The robot's disinfectant tank needs a cap that people open with wet gloves, several times a day. Heights are from the deck's surface. The filler neck stands upright through the deck: M48 × 2 outside, threaded from 2.2 to its rim at 16.2. The rim is flat between diameters of 38 and 45.4 mm, and the cap closes on it. Round the neck lies a rubber grommet, 57 mm across and 1.5 high, which the cap must not press on. Stay within 45 mm of the neck's axis, so that the cap doesn't overhang the robot's edge as it turns. The pump draws up to 80 mL a minute from the tank with the cap shut, so air has to get in. Liquids include dilute hydrogen peroxide. It must be seen at a glance as the filler. The same deck carries the robot's red emergency stop button, 42 mm across. Quantity: 200 a year.

I mould the cap in bright blue polypropylene, which stands the liquid and takes a colour right through. Red would be wrong: the cap is larger than the red emergency stop on the same deck, and in a hurry a hand might go to it instead. Nothing else on the deck is blue, so the colour marks the filler. At 200 a year the mould must stay simple, so it forms a plain sleeve and the M48 × 2 thread is cut on a lathe afterwards; a moulded thread would need an unscrewing core.

For gloves the outline is a 68 × 54 mm rectangle with 13 mm corners cut off, under a roof that narrows to a ridge of 38 × 12. The farthest corner is 37 mm from the axis, inside the 45 allowed.

The thread's bore is 14 mm deep. Above it the hollow narrows to 43.5 mm, and that shoulder closes on the neck's rim. The cap's lower edge then stops 2.2 mm above the deck, clear of the grommet. Just below the shoulder a groove 48.5 mm across and 4 mm wide, turned before the thread is cut, gives the lathe tool room to run out. With the thread right up to the shoulder, the neck would jam in the unfinished last turn before its rim met the shoulder. The groove leaves 1.7 mm of sleeve round it, and 10 mm of thread, which is five turns.

The outer walls and the roof are about 2 mm with 1 degree of draft, and the cap is cored out round the sleeve so that it cools more evenly. The sleeve itself is moulded 3 to 4 mm thick, and up to 6 mm where it runs into the long sides, which may sink a little there. A 1.5 mm vent goes through the roof: 80 mL a minute passes it at only 0.75 m/s.

The model, in build123d:

```python
"""Filler cap, of bright blue polypropylene. Its lower edge is on z = 0, which is 2.2 above the deck when the cap is shut."""

import math
from build123d import *

CAP_L = 68
CAP_W = 54
CAP_CORNER = 13
CAP_H = 17
CAP_ROOF = 14
CAP_RIDGE = (38, 12)
CAP_BORE_H = 14
CAP_GROOVE_D, CAP_GROOVE_W = 48.5, 4  # the thread's tool runs out here, below the shoulder
CAP_WALL, CAP_DRAFT, CAP_SEAT_D, CAP_CORE_D, CAP_SLEEVE_D = 2, 1, 44, 45.3, 51.5
NECK_D = 48
UP = (Align.CENTER, Align.CENTER, Align.MIN)
CUT = Mode.SUBTRACT


def sin(a):
    return math.sin(math.radians(a))


def disc(d, z0, z1, mode=Mode.ADD):
    """A cylinder about z, from z0 to z1."""
    with Locations((0, 0, min(z0, z1))):
        Cylinder(d / 2, abs(z1 - z0), align=UP, mode=mode)


def cap_form(inset=0):
    """The cap's outside, or with an inset the room under its walls and roof."""
    with BuildPart() as form:
        draft = CAP_H * sin(CAP_DRAFT)
        for z, length, width, corner, shrink in ((0, CAP_L, CAP_W, CAP_CORNER, inset), (CAP_H - inset, CAP_L, CAP_W, CAP_CORNER, inset + draft), (CAP_H + CAP_ROOF - inset, *CAP_RIDGE, 3, 0)):
            with BuildSketch(Plane.XY.offset(z)) as plan:
                Rectangle(length, width)
                chamfer(plan.vertices(), corner)
                if shrink:
                    offset(amount=-shrink, kind=Kind.INTERSECTION)
        loft(ruled=True)
    return form.part


def cap_blank():
    """As moulded: cored out round its sleeve and above its seat, with a vent."""
    top = CAP_H + CAP_ROOF
    with BuildPart() as hollow:
        with BuildSketch() as pockets:
            Rectangle(CAP_L, CAP_W)
            chamfer(pockets.vertices(), CAP_CORNER)
            offset(amount=-CAP_WALL - 0.3, kind=Kind.INTERSECTION)
            Circle(CAP_SLEEVE_D / 2, mode=CUT)
            fillet([v for v in pockets.vertices() if abs(math.hypot(v.X, v.Y) - CAP_SLEEVE_D / 2) < 0.01], 1.2)
        extrude(amount=top - CAP_ROOF / 2, taper=CAP_DRAFT)
        Cone(CAP_SEAT_D / 2, CAP_SEAT_D / 2 - top * sin(CAP_DRAFT), top, align=UP)
        add(cap_form(CAP_WALL), mode=Mode.INTERSECT)
    with BuildPart() as cap:
        add(cap_form())
        add(hollow.part, mode=CUT)
        Cone(CAP_CORE_D / 2 + CAP_BORE_H * sin(CAP_DRAFT), CAP_CORE_D / 2, CAP_BORE_H, align=UP, mode=CUT)
        with Locations((CAP_RIDGE[0] / 3, 0)):
            disc(1.5, 0, top, CUT)
    return cap.part


with BuildPart() as cap:
    add(cap_blank())
    disc(NECK_D, 0, CAP_BORE_H, CUT)
    disc(CAP_GROOVE_D, CAP_BORE_H - CAP_GROOVE_W, CAP_BORE_H, CUT)

result = cap.part
```
